Side rail for a 1 m roller conveyor module, one on each side; 2,400 a year.

Measure from the top of the stand. Two 60 mm square cross tubes lie there, 405 mm either side of the module's middle, and stick out 36 mm beyond the rollers' ends. Their 6 mm walls are tapped M6 from above at both ends, 22 mm beyond the rollers' ends. The module has thirteen free-running rollers of 60 mm diameter, 75 mm apart, with their axes 75 mm up. Their 12 mm spindles don't turn and have plain ends, so the two rails must keep them in place. The rollers run between inner faces 660 mm apart.

Steel carriers, 600 mm wide and 140 kg loaded, roll along the top and may drift sideways, so nothing should stand above the rollers. A carrier may rest on only three rollers for a moment. Modules follow each other every 1,000 mm. Coolant drips on everything.

Thirteen holes in line and a stiff edge at low cost point to folded sheet. It is 3 mm S235, laser-cut with all its holes, then bent twice into a channel 100 mm high with 40 mm flanges. The laser holds the roller pitch, so nothing is drilled. After bending, the rail is painted white, so that the coolant doesn't rust it.

The flanges point away from the rollers. The web then stands right at their ends and traps them, and the lower flange rests on the cross tubes where a spanner can reach it. One M6 bolt at each tube holds it. The second rail goes on last, over the spindles.

Each spindle sits in a 12.4 mm hole. On three rollers a carrier puts 140 x 9.81 / 6 = 229 N on a hole, or 6 MPa on the 3 mm edge.

The channel's top is 5 mm below the rollers' tops, so a drifting carrier slides over it. A length of 998 mm leaves 2 mm between modules.

CAD program (build123d, mm):

```python
"""Conveyor channel."""

import math
from collections import namedtuple
from build123d import *

MODULE = 1000
CHANNEL_FLANGE = 40
CHANNEL_H = 100
CHANNEL_T = 3
ROLLERS = 13
ROLLER_PITCH = 75
ROLLER_Z = 697
SPINDLE_D = 12
STAND_TOP = 622
CROSS_Y = 405


def along(axis, origin=(0, 0, 0)):
    """A frame at origin whose Z points along the named axis."""
    z, x = {"+X": ((1, 0, 0), (0, 1, 0)), "-X": ((-1, 0, 0), (0, 1, 0)), "+Y": ((0, 1, 0), (1, 0, 0)), "-Y": ((0, -1, 0), (1, 0, 0)), "+Z": ((0, 0, 1), (1, 0, 0)), "-Z": ((0, 0, -1), (1, 0, 0))}[axis]
    return Plane(origin, x, z).location


def rod(d, z0, z1, place=Location()):
    return Solid.make_cylinder(d / 2, abs(z1 - z0), Plane((0, 0, min(z0, z1)))).moved(place)


def cut(*tools):
    add(list(tools), mode=Mode.SUBTRACT)


def folded(points, t, r):
    """The section of a sheet that lies to the left of the points, bent with inside radius r."""
    line = [Vector(p) for p in points]
    ways = [(b - a).normalized() for a, b in zip(line, line[1:])]
    lefts = [Vector(-w.Y, w.X) for w in ways]
    other = [p + (a + b) * (t / (1 + a.dot(b))) for p, a, b in zip(line, [lefts[0], *lefts], [*lefts, lefts[-1]])]
    face = Face(Wire.make_polygon(line + other[::-1]))
    for k in range(1, len(line) - 1):
        left_turn = ways[k - 1].cross(ways[k]).Z > 0
        for corner, radius in ((line[k], r + t * left_turn), (other[k], r + t * (not left_turn))):
            face = face.fillet_2d(radius, [face.vertices().sort_by_distance(corner)[0]])
    return face


THREADS = {3: (0.5, 3.4, 5.5, 2.5, 6.5, 5.5), 4: (0.7, 4.5, 7, 3, 8.5, 7), 5: (0.8, 5.5, 8.5, 4, 9.5, 8), 6: (1, 6.6, 10, 5, 11, 10), 8: (1.25, 9, 13, 6, 15, 13),
           10: (1.5, 11, 16, 8, 18, 16), 12: (1.75, 13.5, 18, 10, 21, 18), 16: (2, 17.5, 24, 14, 26, 24), 20: (2.5, 22, 30, 17, 33, 30), 24: (3, 26, 36, 19, 50, 36)}


class Bolts(namedtuple("Bolts", "m length grip places kind fine", defaults=["ISO4762", 0])):
    """A pattern of screws. Each place lies on the joint face, with Z toward the head, which bears grip above it."""

    def at(self, *frames):
        return self._replace(places=[frame * place for frame in frames for place in self.places])

    @property
    def pitch(self):
        return self.fine or THREADS[self.m][0]

    @property
    def depth(self):
        return math.ceil(self.length - self.grip + 2 * self.pitch)

    def threads(self):
        return [{"male": False, "d": self.m, "pitch": self.pitch, "from": tuple(p.position), "to": tuple((p * Pos(0, 0, -self.depth)).position)} for p in self.places]


def grid(xs, ys, z=0):
    return [Pos(x, y, z) for x in xs for y in ys]


def row(count, pitch):
    return [(k - (count - 1) / 2) * pitch for k in range(count)]


def both(size):
    return (-size, size)


def clear(bolts, sink=0):
    """Clearance holes, with counterbores or spot faces that rise by sink above the heads' seats."""
    cut(*(rod(THREADS[bolts.m][1], 0, bolts.grip, p) for p in bolts.places))
    if sink:
        cut(*(rod(THREADS[bolts.m][4], bolts.grip, bolts.grip + sink, p) for p in bolts.places))


CHANNEL_BOLTS = Bolts(6, 10, CHANNEL_T, grid([22], both(CROSS_Y)), "ISO4017")

with BuildPart() as channel:
    extrude(Plane.XZ * folded([(CHANNEL_FLANGE, CHANNEL_H), (0, CHANNEL_H), (0, 0), (CHANNEL_FLANGE, 0)], CHANNEL_T, 3), MODULE / 2 - 1, both=True)
    cut(*(rod(SPINDLE_D + 0.4, 0, CHANNEL_T, along("+X", (0, y, ROLLER_Z - STAND_TOP))) for y in row(ROLLERS, ROLLER_PITCH)))
    clear(CHANNEL_BOLTS)

result = channel.part
```
